- Purpose: a small plate for the direction arrow of a tilting table's tilt axis, placed where the operator sees it from above.
- It sits on the rim of the head's round cast flange, at the top when the table is level. The rim has a radius of 123 mm about the tilt axis and is 22 mm wide.
- The casting can be drilled and tapped there.
- The flange tilts with the head, up to 107 degrees each way. Nothing fixed passes over this part of the rim.
- No load except wiping and chips.
- Flood coolant runs over it all day.
- Plan for 200 a year.

A flat plate would not lie on this rim. At 35 mm long and 123 mm radius, its ends would stand off by 1.2 mm and catch chips. The tag is therefore rolled to the rim's radius and touches along its whole length.

- It is 12 mm wide, so it lies wholly on the 22 mm rim.
- Two M2 screws hold it, 28 mm apart along the arc. That is near the ends, where a rolled strip would lift first. Each hole keeps 2.3 mm of metal to the end.
- The sheet is 0.8 mm thick and the screw heads are 1.6 mm high. Together they stand only 2.4 mm above the rim, so little catches on them when it is wiped. Square corners could still snag a cloth or scratch a hand, so they are rounded to 1 mm and the cut edges are deburred.

It is laser cut from aluminium 5052, which rolls easily at this thickness. The alloy resists corrosion well, so it is left bare.

A blank tag would show no direction. The arrow is therefore engraved along the tag between the screw heads, 18 mm long and 0.2 mm deep, before the strip is rolled. Coolant can't wash it off there.

- It is 8 mm wide at its head and ends 3 mm short of each screw head. A 1 mm cutter reaches all its corners.
- It points to the right, seen from the front: the top of the rim goes that way when the tilt angle grows.
- The two screw holes are alike, so the tag also goes on the wrong way round. The fitter checks the arrow against a positive tilt before tightening the screws.

The model, in build123d:

```python
"""Arrow tag, as rolled. The tilt axis is z here, and the tag's middle lies on +x, which is toward the top of the rim when the table is level."""

from math import acos, atan2, cos, degrees, hypot, pi, radians, sin
from build123d import *

RIGHT = (1, 0, 0)
FRONT = (0, -1, 0)
BACK = (0, 1, 0)
DOWN = (0, 0, -1)
UP = (0, 0, 1)
CUT = Mode.SUBTRACT
METRIC = {2: (0.4, 2.4, 4.5), 3: (0.5, 3.4, 6.5), 4: (0.7, 4.5, 8), 5: (0.8, 5.5, 9.5),
          6: (1, 6.6, 11), 8: (1.25, 9, 14), 10: (1.5, 11, 18)}  # pitch, clearance hole, counterbore


class Holes:
    """Like holes, by their places and sizes."""

    def __init__(self, at, d, depth, kind="drill", pitch=0, sink=None):
        self.at, self.d, self.depth, self.kind, self.pitch, self.sink = at, d, depth, kind, pitch, sink

class Drive:
    """The sizes and places of one axis, by name."""

    def __init__(self, name, body, frame, pose, hand, bearing, shoulder, hub, pilot, neck, bore, ring, ring_t, ring_bore, bolts,
                 collar, chamber, floor, seal, front_seal, brake, piston, boss,
                 module, teeth, width, helix, centres, thread, spur, driver, idler, gear, servo, key, pinion_z):
        self.name, self.body, self.frame, self.pose, self.hand = name, body, frame, pose, hand
        self.bearing, self.shoulder, self.hub, self.pilot, self.neck, self.bore = bearing, shoulder, hub, pilot, neck, bore
        self.ring, self.ring_t, self.ring_bore, self.bolts = ring, ring_t, ring_bore, bolts
        self.collar, self.chamber, self.floor, self.seal, self.front_seal = collar, chamber, floor, seal, front_seal
        self.brake, self.piston, self.boss = brake, piston, boss
        self.module, self.teeth, self.width, self.helix, self.centres, self.thread = module, teeth, width, helix, centres, thread
        self.spur, self.driver, self.idler, self.gear = spur, driver, idler, gear
        self.servo, self.key, self.pinion_z = servo, key, pinion_z


def on(point, normal, x_dir=None):
    """A place on a face, with z out of the metal."""
    return Location(Plane(origin=point, x_dir=x_dir, z_dir=normal))


def circle(count, d, z=0, start=0, normal=UP):
    turns = [radians(start + 360 * k / count) for k in range(count)]
    return [on((d / 2 * cos(t), d / 2 * sin(t), z), normal) for t in turns]


def corners(width, height):
    return [Pos(x * width / 2, y * height / 2) for x in (-1, 1) for y in (-1, 1)]


def tapped(at, size, depth, sink=None):
    d, pitch = (size, METRIC[size][0]) if size in METRIC else size
    return Holes(at, d, depth, "tap", pitch, sink)


def tap_drill(h):
    """Diameter and depth of the hole under a thread."""
    return round(h.d - h.pitch, 1) if h.d < 14 else round(2 * (h.d - h.pitch)) / 2, round(h.depth + 3 * h.pitch, 1)


class Screws:
    """Like screws through one piece: its holes, where the heads bear, and the threads in the piece below."""

    def __init__(self, size, at, through, sunk=0):
        self.size, self.at, self.through = size, at, through
        self.d, self.length = map(int, size.split(" M")[1].split("x"))
        pitch, hole, room = METRIC[self.d]
        self.holes = Holes(at, hole, through, sink=(room, sunk) if sunk else None)
        self.seats = [p * Pos(Z=-sunk) for p in at]
        self.thread_depth = round(self.length - through + sunk + 2 * pitch, 1)

    def threads(self, place=Location(), which=slice(None)):
        return tapped([place * p * Pos(Z=-self.through) for p in self.at[which]], self.d, self.thread_depth)


TILT, TURN = 20, 2.5
HALF, DEPTH, HEIGHT, AXIS_Z = 156, 153, 273, 150
KEY_H = 9
KEY_SLOT = 4
FLANGE_R = 123
FLANGE_FRONT = -31
FLANGE_SEAT = -12
TABLE_Y = -125
NOSE_Y = -211
WORM_Z = -16
GEAR_FLOOR_Y = -34
CABLE_AT = (-37.5, 3)
TABLE_T = 30
TABLE_Z = 70
THROUGH_D = 25
ADAPTER_BACK = 214
TRAY_X = 169
MOTOR_Z = 66
GEAR_FLOOR_Z = 46
HOOD_FOOT_T = 8
SHEET = 1.5
PANEL_T = 4
TAG_T = 0.8
LAND_T = 3
COVER_T = 7
END_COVER = (138, 137, 8, 8)
HATCH = (66, 74, 7, 2)
TAG = (35, 12, 1, TAG_T)
GEAR_LID = (248, 124, 10, 2)
REAR_LEFT = -112
REAR_LOW = 38
REAR_HIGH = 252
MANIFOLD = (90, 70, 20)
BASE = Pos(Z=KEY_H - KEY_SLOT)  # the guide keys stand out below the housing
HEAD = BASE * Pos(Z=AXIS_Z) * Rot(Y=-TILT)
A = Drive(
    name="Tilt", body=BASE, frame=Pos(0, 90, AXIS_Z) * Rot(X=-90), pose=-TILT, hand=1,
    bearing=(140, 200, 25), shoulder=-30, hub=153, pilot=112, neck=110, bore=88, ring=226, ring_t=12, ring_bore=164, bolts=127,
    collar=20, chamber=180, floor=21, seal=(110, 130, 12), front_seal=(200, 230, 15), brake=36, piston=200, boss=130,
    module=2.5, teeth=64, width=24, helix=4.27, centres=97, thread=50, spur=2, driver=24, idler=40, gear=45,  # 1:120
    servo=(80, 185, 70, 19, 40), key=(6, 20, 3.5), pinion_z=12)  # servo 80 flange
C = Drive(
    name="Rotary", body=HEAD, frame=Pos(0, TABLE_Y, WORM_Z) * Rot(X=180), pose=-TURN, hand=-1,
    bearing=(80, 120, 16), shoulder=-25, hub=90, pilot=51, neck=50, bore=THROUGH_D, ring=150, ring_t=14, ring_bore=94, bolts=66,
    collar=15, chamber=108, floor=13, seal=(50, 65, 8), front_seal=(90, 110, 8), brake=25, piston=140, boss=70,
    module=1.85, teeth=54, width=20, helix=4.1, centres=63, thread=40, spur=1, driver=27, idler=38, gear=60,  # 1:120
    servo=(60, 125, 50, 14, 30), key=(5, 20, 3), pinion_z=6)  # servo 60 flange
AXES = (A, C)
THROW = 0.4
WORM_BEARING = (15, 35, 11)
SLEEVE_SUNK = 20
IDLER_BOSS = (19, 5)
DISC_GAP = 0.2
LINING_T = 1
LINING_W = 8
DISC_FRONT = DISC_GAP + LINING_T
LID_SEAT = 21
LID_BACK = 26
RING_END = 28
SPRING_Z = 5
SPRING_T = 0.5
MOTOR_PLATE_T = 10
DOWEL = (6, 20)
DOWEL_TURN = 67.5
DOG_T = 3
CLAMP = (46, 6, 12)
PAIR_Z = -17
CAP_Z = 7
TAKE_UP = 2
A.ball, C.ball, A.relief, C.relief = 2.5, 2, 0.03, 0.06  # each wheel's flanks are eased at the foot, so that its roots take a ball cutter
NIP = 0.2
TIGHT = 0.02
MOTOR_PLATE_AT = on((0, FLANGE_SEAT, 0), FRONT, RIGHT)
A.worm, C.worm = Pos(A.centres, A.frame.position.Y, GEAR_FLOOR_Z), on((C.centres, GEAR_FLOOR_Y, WORM_Z), FRONT, RIGHT)
A.mesh, C.mesh = AXIS_Z - GEAR_FLOOR_Z - TAKE_UP, GEAR_FLOOR_Y - TABLE_Y - TAKE_UP
A.mouth, C.mouth = HEIGHT - GEAR_FLOOR_Z, GEAR_FLOOR_Y - NOSE_Y
A.nose, C.nose = FLANGE_SEAT - A.frame.position.Y, WORM_Z + TABLE_T - TABLE_Z
for a in AXES:
    a.front, a.seat = a.shoulder - a.bearing[2], a.mouth - SLEEVE_SUNK
    a.pair = a.seat + PAIR_Z - TAKE_UP
    a.nut = a.pair + 2 * WORM_BEARING[2]
    a.to_idler, a.to_motor = a.spur * (a.gear + a.idler) / 2, a.spur * (a.driver + a.idler) / 2
SPAN = hypot(C.centres, WORM_Z)
A.swing = 0
C.swing = degrees(atan2(-WORM_Z, -C.centres) + acos((SPAN**2 + C.to_idler**2 - C.to_motor**2) / (2 * SPAN * C.to_idler)))
A.motor = on((A.centres + A.to_idler + A.to_motor, A.frame.position.Y, MOTOR_Z), DOWN, RIGHT)
C.motor = MOTOR_PLATE_AT * Pos(Z=-MOTOR_PLATE_T)


def meshed(gear, teeth, place, count):
    """The place, turned so that a gear of count teeth on it meshes with the given one."""
    out, back = (gear.inverse() * place).position, (place.inverse() * gear).position
    sense = Plane(gear).z_dir.dot(Plane(place).z_dir)
    return place * Rot(Z=degrees(atan2(back.Y, back.X) + (sense * atan2(out.Y, out.X) * teeth + pi) / count))


for a in AXES:
    a.stud = a.worm * Rot(Z=a.swing) * Pos(a.to_idler, 0, -IDLER_BOSS[1]) * Rot(X=180)
    a.cover, a.cap = a.worm * Pos(Z=a.mouth), a.worm * Pos(Z=a.seat)
    a.fixed = a.body * a.frame
    a.spindle = a.fixed * Rot(Z=a.pose)
    a.cylinder, a.disc = a.fixed * Pos(Z=a.brake), a.spindle * Pos(Z=a.brake)
    a.shaft = a.body * a.worm * Pos(Z=TAKE_UP) * Rot(Z=a.hand * a.pose * a.teeth)
    a.idler_at = meshed(a.shaft, a.gear, a.body * a.stud, a.idler)
    a.rotor = meshed(a.idler_at, a.idler, a.body * a.motor, a.driver)
    a.pinion = a.rotor * Pos(Z=a.pinion_z)
    a.pinion_hub = a.spur * (a.driver - 3)
    a.grub = tapped([on((0, a.pinion_hub / 2, 5), BACK)], 4, (a.pinion_hub - a.servo[3]) / 2 + 1)
    a.post = a.stud * Pos(Y=THROW)
    a.dowels = Holes(circle(2, a.bolts, a.shoulder - NIP, DOWEL_TURN), DOWEL[0] - TIGHT, DOWEL[1] / 2 + 1, "ream")
    a.dowel_seats = Holes(circle(2, a.bolts, a.width / 2, DOWEL_TURN), a.dowels.d, a.width / 2 - a.shoulder, "ream")
    a.dowel_ways = Holes(a.dowel_seats.at, METRIC[DOWEL[0]][1], a.dowel_seats.depth - a.dowels.depth)  # lets reamer and dowel in
    a.lining = (a.piston - 1 - 2 * LINING_W, a.piston - 1, LINING_T)
    a.spigot = a.piston + 2  # the cylinder's mouth, which the piston's O-ring passes without touching
C.cover *= Rot(Z=90)
ARROW_SCREWS = 6.5
ARROW = [(-9.2, 0), (-4.5, -4.7), (-4.5, -1.25), (9, -1.25), (9, 1.25), (-4.5, 1.25), (-4.5, 4.7)]  # y, z: it points the way of positive tilt
ARROW_DEPTH, ARROW_CUTTER = 0.2, 1
SCREWS = {
    "Flange screw": Screws("ISO4762 M8x20", [Rot(Y=-t) * on((92, FLANGE_FRONT - 4, 0), FRONT)
                                             for t in (45, 90, 135, 180, 245, 270, 295)], 23, 13),
    "Faceplate screw": Screws("ISO4762 M8x35", circle(4, 64, start=45), TABLE_T, 8.5),
    "Top cover screw": Screws("ISO4762 M4x10", circle(2, 79), COVER_T, 4.5),
    "Side cover screw": Screws("ISO4762 M4x10", circle(2, 76), COVER_T, 4.5),
    "Head cover screw": Screws("ISO4762 M4x10", circle(2, 83), COVER_T, 4.5),
    "End cover screw": Screws("ISO4762 M5x12", corners(124, 120), END_COVER[3], 5.5),
    "Hatch screw": Screws("ISO7380 M4x8", corners(51, 59), HATCH[3]),
    "Pointer screw": Screws("ISO7045 M3x6", circle(2, 7, start=90), 1),
    "Nameplate screw": Screws("ISO7045 M3x4", corners(92, 51), TAG_T),
    "Tag screw": Screws("ISO7045 M2x4", circle(2, 28), TAG_T),
    "Arrow screw": Screws("ISO7045 M2x4", [Rot(Z=t) * on((FLANGE_R + TAG_T, 0, 0), RIGHT) for t in (-ARROW_SCREWS, ARROW_SCREWS)], TAG_T),
    "Adapter screw": Screws("ISO4762 M8x22", [on((TRAY_X, y, z), RIGHT)
                                              for y, z in ((13, 260), (13, 100), (136, 228), (136, 100))], TRAY_X - HALF, 3),
    "Hood screw": Screws("ISO4762 M5x16", [Pos(x, y, MOTOR_Z + HOOD_FOOT_T) for x, y in ((339, 12), (339, 118), (183, 12))], HOOD_FOOT_T),
    "Hood back screw": Screws("ISO7380 M4x8", [on((x, ADAPTER_BACK + PANEL_T + SHEET, z), BACK)
                                               for x, z in ((275, 120), (275, 260), (185, 276))], SHEET),
    "Panel screw": Screws("ISO4762 M5x12", [Pos(46, 90), Pos(46, -9), Pos(46, -108), Pos(-28, -108)], PANEL_T),
    "Rear cover screw": Screws("ISO7380 M4x10", [on((x, DEPTH + LAND_T, z), BACK) for x in (-121, -40, 40, 125)
                                                 for z in (29, 106, 184, 261) if x < REAR_LEFT or not REAR_LOW < z < REAR_HIGH], LAND_T),
    "Rear end screw": Screws("ISO4762 M5x20", [on((TRAY_X, 196, z), RIGHT) for z in (120, 232)], TRAY_X - HALF),
    "Clamp screw": Screws("ISO7380 M4x16", [on((x, CLAMP[1], 0), BACK) for x in (-12.5, 9.5)], 2 * CLAMP[1]),
    "Gear lid screw": Screws("ISO7380 M5x10", [Pos(x, y) for x in (-110, -20, 110) for y in (-56, 56)], GEAR_LID[3]),
    "Earth screw": Screws("ISO7045 M4x8", [Pos(262, 150, MOTOR_Z + 0.8)], 0.8),
    "Key screw": Screws("ISO4762 M5x12", [Location()], KEY_H, 5.5),
    "Manifold screw": Screws("ISO4762 M5x30", [Pos(-37, 9), Pos(38, -24)], MANIFOLD[2]),
    "Valve screw": Screws("ISO4762 M3x20", [Pos(x, -7, 15) for x in (-9.5, 9.5)], 15),
    "Switch screw": Screws("ISO4762 M3x12", circle(2, 18, start=90), 8),
    "Cap screw": Screws("ISO4762 M4x16", circle(4, 52, CAP_Z + 3, 45), CAP_Z + 3),
    "Motor plate screw": Screws("ISO4762 M5x12", circle(4, 104, start=45), MOTOR_PLATE_T, 5.5),
    "Tilt motor screw": Screws("ISO4762 M6x20", circle(4, 90, -8, 45, DOWN), 8),
    "Rotary motor screw": Screws("ISO4762 M5x16", circle(4, 70, -8, 45, DOWN), 8),
    "Tilt ring screw": Screws("ISO4762 M6x16", circle(8, 212, A.front - A.ring_t, normal=DOWN), A.ring_t, 6.5),
    "Rotary ring screw": Screws("ISO4762 M5x16", circle(6, 135, C.front - C.ring_t, normal=DOWN), C.ring_t, 6),
    "Tilt wheel screw": Screws("ISO4762 M6x45", circle(8, A.bolts, A.width / 2), A.width / 2 - A.shoulder, 6.5),
    "Rotary wheel screw": Screws("ISO4762 M6x40", circle(4, C.bolts, C.width / 2, 20), C.width / 2 - C.shoulder, 6.5),
    "Tilt disc screw": Screws("ISO4762 M5x40", circle(6, 98, RING_END + DOG_T), RING_END + DOG_T - DISC_FRONT),
    "Rotary disc screw": Screws("ISO4762 M5x30", circle(10, 37.5, RING_END), RING_END - DISC_FRONT, 5.5),  # class 12.9, on dry faces
    "Tilt cylinder screw": Screws("ISO7380 M5x12", [p for t in (20, 60, 120, 160) for p in circle(2, A.piston + 11, LID_BACK, t)],
                                  LID_BACK - LID_SEAT),
    "Rotary cylinder screw": Screws("ISO7380 M5x12", circle(6, C.piston + 11, LID_BACK), LID_BACK - LID_SEAT),
    **{f"{a.name} {name} screw": Screws("ISO7380 M4x5", circle(8, d, SPRING_Z, normal=DOWN), SPRING_T)
       for a in AXES for name, d in (("boss", a.boss - 10), ("piston", a.lining[0] - 10))},
    "Home dog": Screws("ISO4762 M4x8", [on((C.hub / 2, 0, WORM_Z - CABLE_AT[1]), RIGHT)], 0, 0.5),
}


def drill(*sets):
    add([place * Pos(Z=-depth) * (Solid.make_cone(d / 2, d / 2 + depth, depth) if h.kind == "chamfer" else Solid.make_cylinder(d / 2, depth))
         for h in sets for place in h.at for d, depth in filter(None, [(h.d, h.depth), h.sink, h.pitch and tap_drill(h)])], mode=CUT)


arc = degrees(TAG[0] / FLANGE_R)
with BuildPart() as tag:
    with BuildSketch(Plane.XZ.rotated((0, 0, -arc / 2))):
        with Locations((FLANGE_R + TAG_T / 2, 0)):
            Rectangle(TAG_T, TAG[1])
    revolve(revolution_arc=arc)
    fillet([e for e in tag.edges().filter_by(GeomType.LINE) if e.length < 1], TAG[2])  # the corners, which a hand meets
    drill(Holes(SCREWS["Arrow screw"].at, SCREWS["Arrow screw"].holes.d, 2))
    with BuildPart(mode=CUT):  # the arrow, engraved in the flat strip, so that its floor is rolled too
        with BuildSketch(Plane.YZ.offset(FLANGE_R)) as arrow:
            Polygon(*ARROW, align=None)
            fillet(arrow.vertices(), ARROW_CUTTER / 2)
        extrude(amount=2 * TAG_T)
        Cylinder(FLANGE_R + TAG_T - ARROW_DEPTH, TAG[1], rotation=(0, 0, 180), mode=CUT)

result = tag.part
```
